The spindle carries a robot's forearm and turns it about its length. Heights count from the reducer's output face, forward.

- Reducer: recess Ø70, 5 deep; 8 × M8 threads on Ø86.
- Crossed roller bearing 130 × 160 × 15, from 11 to 26. Its inner ring is held from behind by a ring of Ø108.5 bore, at 3 to 11, with 16 × M5 on Ø120. That ring must press on the bearing alone.
- A lip seal for Ø140 runs at 41 to 44 and is pushed on from the front.
- Forearm: bolts to a face at 51, with 12 × M8 on Ø126 in four threes 14° apart, centred on the diagonals and entering 10 mm, and two Ø8 dowels on Ø118, left and right.
- A round plug, Ø105 × 22, closes the front. A Ø25 shaft passes through the middle.

Peak loads are 2.9 kNm bending and 281 Nm torque. Grease on one side, dust on the other. 400 a year.

Reducer, bearing, seal and plug must all run true to one axis, which points to a turned piece with its seats cut in one chucking. I take C45 steel: it can be hardened for the seal, and holds short M5 and M8 threads under changing load. As turned it has only about 200 HB, though, and a lip seal wants 45 HRC at least, or dust soon wears a groove under the lip. So the Ø140 land must be induction-hardened to 55 HRC, 1 mm deep, before the holes are drilled, as the M8 threads come within 3 mm of it; it is then plunge-ground to Ra 0.2 to 0.8, true to the bearing's seat.

The outside climbs in steps. A Ø70 pilot enters the reducer; Ø108 carries the clamp ring; Ø130 takes the bearing with a light press fit; and Ø140 is both the bearing's shoulder and the seal land. The step with the M5 threads lies at 11.6, so 0.6 mm stays open under the clamp ring and its screws always load the bearing. A taper at the front leads the seal on.

Inside, a 12 mm web takes the reducer's screws, and a Ø102 cavity leaves room for their heads. Under the bearing, the Ø130/102 section, less its M5 threads, sees 2.9 kNm / 125 cm³ = 23 MPa. The web's Ø44 bore clears the shaft.

The part in build123d (millimetres):

```python
"""J4 spindle."""

import functools
import math
from typing import NamedTuple
from build123d import *

PITCH = {3: 0.5, 4: 0.7, 5: 0.8, 6: 1, 8: 1.25, 10: 1.5, 12: 1.75, 16: 2, 20: 2.5}
CLEARANCE = {3: 3.4, 4: 4.5, 5: 5.5, 6: 6.6, 8: 9, 10: 11, 12: 13.5, 16: 17.5, 20: 24}
CAP_HEAD = {3: (5.5, 2.5), 4: (7, 3), 5: (8.5, 4), 6: (10, 5), 8: (13, 6), 10: (16, 8), 12: (18, 10), 16: (24, 14)}  # ISO 4762 head, key
LEAD_IN = 0.5


def facing(way, x=0, y=0, z=0):
    """The plane through a point that looks along +X, -Y and so on."""
    normal = [float(way[0] + "1") * (axis == way[1]) for axis in "XYZ"]
    return Plane((x, y, z), x_dir=(0, 1, 0) if way[1] == "X" else (1, 0, 0), z_dir=normal)


def polar(radius, angle, centre=(0, 0)):
    return (centre[0] + radius * math.cos(math.radians(angle)), centre[1] + radius * math.sin(math.radians(angle)))


def circle_of(count, pcd, start=0, spread=(0,), centre=(0, 0)):
    """Points on a pitch circle; with spread, a cluster at each place."""
    return [polar(pcd / 2, start + 360 * k / count + s, centre) for k in range(count) for s in spread]


def sides(outline):
    return list(zip(outline, outline[1:] + outline[:1]))


def seen_from(frame, plane):
    return Plane(frame.location.inverse() * plane.location)


class Holes(NamedTuple):
    """Holes that go into a face. kind: "drill" (through), "tap", "tap through", "ream", "seat" (a fit) or "recess".

    mouth: how deep under the face a seat begins, with its lead-in."""
    plane: Plane
    d: float
    depth: float
    kind: str
    points: list = [(0, 0)]
    mouth: float = 0


class Screws(NamedTuple):
    """A screwed joint: the plane is the joint face and looks toward the heads."""
    plane: Plane
    points: list
    d: int
    length: int
    grip: float

    def tapped(self, frame=Plane.XY):
        return Holes(seen_from(frame, self.plane), self.d, math.ceil(self.length - self.grip + 1.5 * PITCH[self.d]), "tap", self.points)

    def clear(self, frame=Plane.XY):
        return Holes(seen_from(frame, self.plane.offset(self.grip)), CLEARANCE[self.d], self.grip, "drill", self.points)

    def sunk(self, depth, frame=Plane.XY):
        return Holes(seen_from(frame, self.plane.offset(self.grip + depth)), CAP_HEAD[self.d][0] + 1.5, depth, "recess", self.points)

    def heads(self, link, under=0):
        return [link * self.plane.location * Pos(x, y, self.grip - under) for x, y in self.points]

    def on(self, link):
        return [head * make_cap_screw(self.d, self.length) for head in self.heads(link)]

    def port(self, d, depth, frame=Plane.XY):
        """A plug's thread, and the drilled way behind it."""
        return [self.tapped(frame), Holes(seen_from(frame, self.plane), d, depth, "drill", self.points)]


class Bearing(NamedTuple):
    bore: float
    outside: float
    width: float

    @property
    def grip(self):
        """The interference of a pressed ring: k5 on the shaft, K7 to J7 in the housing."""
        return TIGHT if self.bore >= 60 else TIGHT / 2

    @property
    def seat(self):
        return self.outside - self.grip

    @property
    def journal(self):
        return self.bore + self.grip


FIT, TIGHT = 0.04, 0.02  # play of a spigot in its seat, grip of a pressed hub
J4_SEAL = Bearing(140, 155, 10)
J4_BEARING = Bearing(130, 160, 15)
SEAL_TAPER = (1.2, 3)  # on a shaft's end that is pushed through a lip seal: off the radius, along the shaft
ELBOW_FRONT = 150
J4_LENGTH = 108
J4_SHOULDER = 32
DOWEL = (8, 20)
J4_REDUCER_X = ELBOW_FRONT + J4_SHOULDER
J4_OUTPUT = Bearing(45, 110, 44)
J4_PILOT_D = 70
SEAL_RING_X = ELBOW_FRONT + J4_LENGTH
SEAL_RING_T = 19
SEAL_RING_SPIGOT = 6
J4_BEARING_X = SEAL_RING_X - SEAL_RING_SPIGOT - J4_BEARING.width
FOREARM_X = (SEAL_RING_X + SEAL_RING_T, 1172)
SPINDLE_X = J4_REDUCER_X + J4_OUTPUT.width
J4_OUTPUT_SCREWS = Screws(facing("+X", SPINDLE_X), circle_of(8, 86), 8, 25, 12)
CLAMP_RING = Bearing(108, 138, 8)  # holds the J4 bearing's inner ring against the spindle's shoulder
CLAMP_GAP = 0.6  # stays open under the clamp ring, so that its screws always load the bearing
CLAMP_SCREWS = Screws(facing("-X", J4_BEARING_X + CLAMP_GAP), circle_of(16, 120), 5, 16, CLAMP_RING.width + CLAMP_GAP)
FOREARM_SCREWS = Screws(facing("+X", FOREARM_X[0]), circle_of(4, 126, 45, (-14, 0, 14)), 8, 30, 20)
FOREARM_DOWELS = circle_of(2, 118)
STEADY = Bearing(36, 105, 22)
SPINDLE_LENGTH = FOREARM_X[0] - SPINDLE_X
SPINDLE_HOLES = [J4_OUTPUT_SCREWS.clear(J4_OUTPUT_SCREWS.plane), FOREARM_SCREWS.tapped(J4_OUTPUT_SCREWS.plane), CLAMP_SCREWS.tapped(J4_OUTPUT_SCREWS.plane),
                 Holes(facing("+Z", z=SPINDLE_LENGTH), DOWEL[0], DOWEL[1] / 2, "ream", FOREARM_DOWELS)]


def drilled_depth(holes):
    """How deep the full diameter of the drill goes ahead of a tap or reamer."""
    return holes.depth + {"tap": 2 * PITCH.get(holes.d, 0), "ream": 1}.get(holes.kind, 0)


def drill_size(holes):
    if holes.kind.startswith("tap"):
        return round(holes.d - PITCH[holes.d] + 0.01, 1)
    return round(holes.d - 0.2, 1) if holes.kind == "ream" else holes.d


def cut(table):
    """Takes a table of holes out of the part that is being built."""
    small = []
    for holes in table:
        rows = [(holes.d / 2, 0), (holes.d / 2, -holes.depth if holes.kind == "tap" else -drilled_depth(holes))]
        if holes.kind == "tap":
            rows += [(drill_size(holes) / 2, -holes.depth), (drill_size(holes) / 2, -drilled_depth(holes))]
        if holes.kind == "seat" and holes.mouth is not None:
            rows[:1] = [(holes.d / 2 + LEAD_IN, -holes.mouth), (holes.d / 2, -holes.mouth - LEAD_IN)]
        section = Face(Wire.make_polygon([(r, 0, z) for r, z in solid_section(rows)]))
        tools = [holes.plane.location * Pos(x, y) * Solid.revolve(section, 360, Axis.Z) for x, y in holes.points]
        if holes.kind in ("tap", "ream"):
            small += tools
        else:
            add(tools, mode=Mode.SUBTRACT)
    if small:
        add(small, mode=Mode.SUBTRACT)


def solid_section(rows):
    return [(0, rows[0][1]), *rows, (0, rows[-1][1])]


def turned(section, plane=Plane.XY, mode=Mode.ADD):
    """Revolves a closed section of (radius, height) points about the plane's normal."""
    with BuildSketch(Plane(plane.origin, plane.x_dir, -plane.y_dir)) as sketch:
        Polygon(*section, align=None)
    revolve(sketch.sketch, Axis(plane.origin, plane.z_dir), mode=mode)


def chamfered(section, size=LEAD_IN):
    """A turned section with a lead-in on each square outside corner."""
    section = [p for p, q in sides(section) if p != q]
    turn = math.copysign(1, sum(a[0] * b[1] - a[1] * b[0] for a, b in sides(section)))
    result = []
    for before, here, after in zip(section[-1:] + section[:-1], section, section[1:] + section[:1]):
        back, ahead = math.dist(here, before), math.dist(here, after)
        bend = ((here[0] - before[0]) * (after[1] - here[1]) - (here[1] - before[1]) * (after[0] - here[0])) / (back * ahead)
        if here[0] > 0 and turn * bend > 0.99 and min(back, ahead) > 2.5 * size:
            result += [tuple(h + (p - h) * size / run for h, p in zip(here, point)) for point, run in ((before, back), (after, ahead))]
        else:
            result.append(here)
    return result


def prism(plane, outline, start, end, corner=0, taper=0, mode=Mode.ADD):
    """Extrudes an outline with rounded corners between two heights over the plane."""
    with BuildSketch(plane.offset(start)) as sketch:
        Polygon(*outline, align=None)
        if corner:
            fillet(sketch.vertices(), corner)
    extrude(sketch.sketch, abs(end - start), dir=plane.z_dir * math.copysign(1, end - start), taper=taper, mode=mode)


def groove(d, start, end, beyond):
    """A ring groove from its own diameter to one beyond the face that it is cut in."""
    turned(ring_section(*sorted((d, beyond)), start, end), mode=Mode.SUBTRACT)


def ring_section(bore, outside, start, end):
    return [(bore / 2, start), (outside / 2, start), (outside / 2, end), (bore / 2, end)]


SPINDLE_STEP = CLAMP_SCREWS.plane.origin.X - SPINDLE_X
SPINDLE_LAND = (J4_BEARING_X + J4_BEARING.width - SPINDLE_X, SPINDLE_LENGTH - SEAL_TAPER[1])
SPINDLE_SECTION = chamfered([(22, -4), ((J4_PILOT_D - FIT) / 2, -4), ((J4_PILOT_D - FIT) / 2, 0), (CLAMP_RING.bore / 2, 0), (CLAMP_RING.bore / 2, SPINDLE_STEP),
                             (J4_BEARING.journal / 2, SPINDLE_STEP), (J4_BEARING.journal / 2, SPINDLE_LAND[0]), *[(J4_SEAL.bore / 2, z) for z in SPINDLE_LAND],
                             (J4_SEAL.bore / 2 - SEAL_TAPER[0], SPINDLE_LENGTH), (STEADY.outside / 2, SPINDLE_LENGTH), (STEADY.outside / 2, SPINDLE_LENGTH - STEADY.width),
                             (51, SPINDLE_LENGTH - STEADY.width), (51, J4_OUTPUT_SCREWS.grip), (22, J4_OUTPUT_SCREWS.grip)])


@functools.cache
def make_cap_screw(d, length):
    head, key = CAP_HEAD[d]
    with BuildPart() as part:
        turned(solid_section([(d / 2 - 0.4, -length), (d / 2, 0.4 - length), (d / 2, 0), (head / 2, 0), (head / 2, 0.9 * d), (0.45 * head, d)]))
        prism(Plane.XY, circle_of(6, key / math.cos(math.pi / 6)), 0.45 * d, d, mode=Mode.SUBTRACT)
    return part.part


section = SPINDLE_SECTION
holes = SPINDLE_HOLES
grooves = ()

with BuildPart() as part:
    turned(section)
    for sizes in grooves:
        groove(*sizes)
    cut(holes)

result = part.part
```
